- Holds a warning lamp beside a truck's cabinet, one on each side; 240 a year.
- Datum: the middle between two M6 screws in the cabinet's roof, which are 50 mm apart along the truck. Outward is positive.
- The roof is flat for 33 mm outward, then slopes down. The cabinet's side is 73 mm out.
- Lamp: 0.38 kg, 102 wide and 31 deep. It has two M5 studs 50 mm apart and its lead between them. The studs stand 22 mm over the roof, and the lamp hangs 66 mm below them.
- The lead goes into the cabinet through a 12 mm hole between the roof screws.
- The lamp must not rub on the cabinet. It gets knocked now and then.

The lamp hangs down outside the cabinet, while the only firm ground is the flat of the roof. An angle bridges the two: its foot lies on the roof and runs out over the slope, and its upright leg takes the studs.

The leg's outer face is 75 mm from the screws, so the lamp's back clears the cabinet's side by 2 mm. The leg is 48 high, with the stud holes 22 mm up.

I fold it from 3 mm S235, 96 wide, with a single bend. The lamp's weight is no issue: 3.7 N at about 90 mm is 0.3 Nm.

Both legs have a 12 mm hole in the middle, so the lead passes straight through the upright one and down through the foot into the cabinet. The bracket is symmetrical about that hole, so turned half round it serves the other side.

The model, in build123d:

```python
"""Lamp bracket."""

import math
from build123d import *

BODY_Y = 580  # half the width of frame and legs
BULK_TOP = 1408
HOOD_T = 2
HOOD_TOP, HOOD_Y = BULK_TOP + HOOD_T, BODY_Y + 1  # the cabinet slides over the frame with 1 mm a side
LAMP_Y = BODY_Y - 70
LAMP_Z = 1432
LAMP_BOLT_X = 25
LAMP_T = 3
EDGE_BREAK = 0.3
UP = (0, 0, 1)
DOWN = (0, 0, -1)
FORE = (1, 0, 0)
AFT = (-1, 0, 0)
LEFT = (0, 1, 0)
SIDES = (1, -1)  # left, right
CUT = Mode.SUBTRACT
CLEAR = {3: 3.4, 4: 4.5, 5: 5.5, 6: 6.6, 8: 9, 10: 11, 12: 13.5, 16: 17.5, 20: 22}
POINT = 0.5 / math.tan(math.radians(59))  # height of a drill's point over its diameter


def facing(point, way=UP):
    """A place whose z points along way."""
    return Location(Plane(origin=point, x_dir=(0, way[0], 0) if way in (FORE, AFT) else FORE, z_dir=way))


def holes(d, depth, way, points, point=False):
    """Holes into a face that looks along way."""
    with Locations(*[facing(p, way) for p in points]):
        Cylinder(d / 2, depth, align=(Align.CENTER, Align.CENTER, Align.MAX), mode=CUT)
        if point:
            with Locations((0, 0, -depth)):
                Cone(0, d / 2, d * POINT, align=(Align.CENTER, Align.CENTER, Align.MAX), mode=CUT)


def bent(t, *points, radius=None):
    """The section of a folded sheet whose outside runs through points, with the metal to the left."""
    outer = [Vector(*p) for p in points]
    left = [Vector(0, 0, 1).cross(b - a).normalized() for a, b in zip(outer, outer[1:])]
    inner = [p + (m + n) * (t / (1 + m.dot(n))) for p, m, n in zip(outer, left[:1] + left, left + left[-1:])]
    with BuildSketch() as section:
        Polygon(*[(p.X, p.Y) for p in outer + inner[::-1]], align=None)
        for k in range(1, len(outer) - 1):
            convex = left[k - 1].cross(left[k]).Z > 0
            for corner, long in ((inner[k], not convex), (outer[k], convex)):
                fillet(section.vertices().sort_by_distance(corner)[0], (radius or t) + t * long)
    return section.sketch


def break_edges(sheet, size):
    """Chamfers the cut edges of a flat or folded sheet on both its faces, but for the tiny steps beside a bend. A size of 0 leaves them as cut."""
    beside, skin, cut = {}, list(sheet.faces().sort_by(SortBy.AREA)[-2:]), []
    for face in sheet.faces():
        for edge in face.edges():
            beside.setdefault(edge, []).append(face)
    for face in skin:
        for edge in face.edges():
            for other in [f for f in beside[edge] if f not in skin]:
                if face.normal_at(edge @ 0.5).dot(other.normal_at(edge @ 0.5)) > 0.999:
                    skin.append(other)
                elif edge.length > 25 * size:
                    cut.append(edge)
    if size:
        chamfer(cut, size)


edge = EDGE_BREAK

reach = HOOD_Y + HOOD_T + 2 - LAMP_Y
with BuildPart() as part:
    with BuildSketch(Plane.YZ):
        add(bent(LAMP_T, (-18, 0), (reach, 0), (reach, 48)))
    extrude(amount=48, both=True)
    holes(CLEAR[6], LAMP_T, DOWN, [(s * LAMP_BOLT_X, 0, 0) for s in SIDES])
    holes(12, LAMP_T, DOWN, [(0, 0, 0)])
    holes(CLEAR[5], LAMP_T, LEFT, [(s * LAMP_BOLT_X, reach, LAMP_Z - HOOD_TOP) for s in SIDES])
    holes(12, LAMP_T, LEFT, [(0, reach, LAMP_Z - HOOD_TOP)])
    break_edges(part.part, edge)

result = part.part
```
